We need 250 a year of a removable door that closes the service opening in the right wall of an indoor tow cart and holds a side lamp. Take the opening's rear lower corner as zero. The opening is 407 mm long, 195 high and open at the bottom, in a 4 mm wall. Strips behind the wall carry the door, flush with the wall's inner face, with M5 threads 12 and 395 along, at heights of 20 and 160. The lamp's centre is 329 along and 96 up. Its lens is 76 × 28 and pokes through from inside, and its two M4 screws are 90 apart on the lens's horizontal centre line. The door sheet mustn't stand out past the wall. It carries only the lamp and takes knocks, and dealers' mechanics remove it by hand.

With no load to carry, 2 mm S235 is enough. The door is then a flat laser-cut blank of about 1.2 kg with no bends, and its face lies 2 mm behind the wall's.

It is 404 × 193.5 mm, which leaves 1.5 mm to the wall at both ends and the top, and it ends level with the wall at the bottom. The four M5 screws get 6.5 mm holes, so the door can shift to even out that gap against a welded frame.

The lamp's window is 77 × 29, half a millimetre clear of the lens all round, with 4.5 mm holes for its screws. With the cart switched off and the screws out, the door's free lower edge, 25 mm above the floor, gives fingers a hold. The cart must be off because the steering unit's guide sensor swings past about 18 mm behind this edge. A 45 mm finger hole, 124 along and 100 up, would be handier, but it would also stay open while the cart runs, and the powered steering unit swings past about 75 mm behind it, where ISO 13857 asks for 850 mm behind a hole this wide. So the door has none.

The model, in FreeCAD:

```python
"""Right front door. x points outward from its inner face, y forward from the cart's rear end and z up from the floor;
the opening's rear lower corner, the brief's zero, is at y 943, z 25."""

import FreeCAD as App
import Part
from FreeCAD import Vector

SKIRT = 25
THIN_T = 2
FRONT_OPENING = (943, 1350, 220)
CLEAR = {3: 3.4, 4: 4.5, 5: 5.5, 6: 6.6, 8: 9, 10: 11, 12: 12.5}
FRAME_GAP = 1.5  # between a loose panel and the welded frame
DOOR_SCREW_IN = 12
FRONT_DOOR_Z = (45, 185)
LAMP_W, LAMP_H, LAMP_SCREWS = 76, 28, 90
RIGHT_LAMP = (1272, 121)


def shifted(spots, by):
    return [(x + by[0], y + by[1]) for x, y in spots]


def door_screws(opening, heights):
    return [(y, z) for y in (opening[0] + DOOR_SCREW_IN, opening[1] - DOOR_SCREW_IN) for z in heights]


def pair(centre, pitch):
    return shifted([(-pitch / 2, 0), (pitch / 2, 0)], centre)


def rect(u0, u1, v0, v1, radius, x0, x1):
    """A block from x0 to x1 with its four edges along x rounded."""
    block = Part.makeBox(x1 - x0, u1 - u0, v1 - v0, Vector(x0, u0, v0))
    return block.makeFillet(radius, [e for e in block.Edges if e.BoundBox.XLength > (x1 - x0) / 2])


def holes(spots, diameter, x0, x1):
    return [Part.makeCylinder(diameter / 2, x1 - x0, Vector(x0, y, z), Vector(1, 0, 0)) for y, z in spots]


def front_door(lamp, window_h):
    (y0, y1, top), gap = FRONT_OPENING, FRAME_GAP
    through = (-1, THIN_T + 1)
    door = rect(y0 + gap, y1 - gap, SKIRT, top - gap, 2, 0, THIN_T)
    cuts = holes(door_screws(FRONT_OPENING, FRONT_DOOR_Z), 6.5, *through)
    cuts.append(rect(lamp[0] - LAMP_W / 2 - 0.5, lamp[0] + LAMP_W / 2 + 0.5, lamp[1] - LAMP_H / 2 - 0.5, lamp[1] - LAMP_H / 2 + window_h, 2, *through))
    cuts += holes(pair(lamp, LAMP_SCREWS), CLEAR[4], *through)
    return door.cut(cuts)


# No finger hole: the steering unit swings close behind the door, which is held by its lower edge
result = front_door(RIGHT_LAMP, LAMP_H + 0.5)
Part.show(result)
```
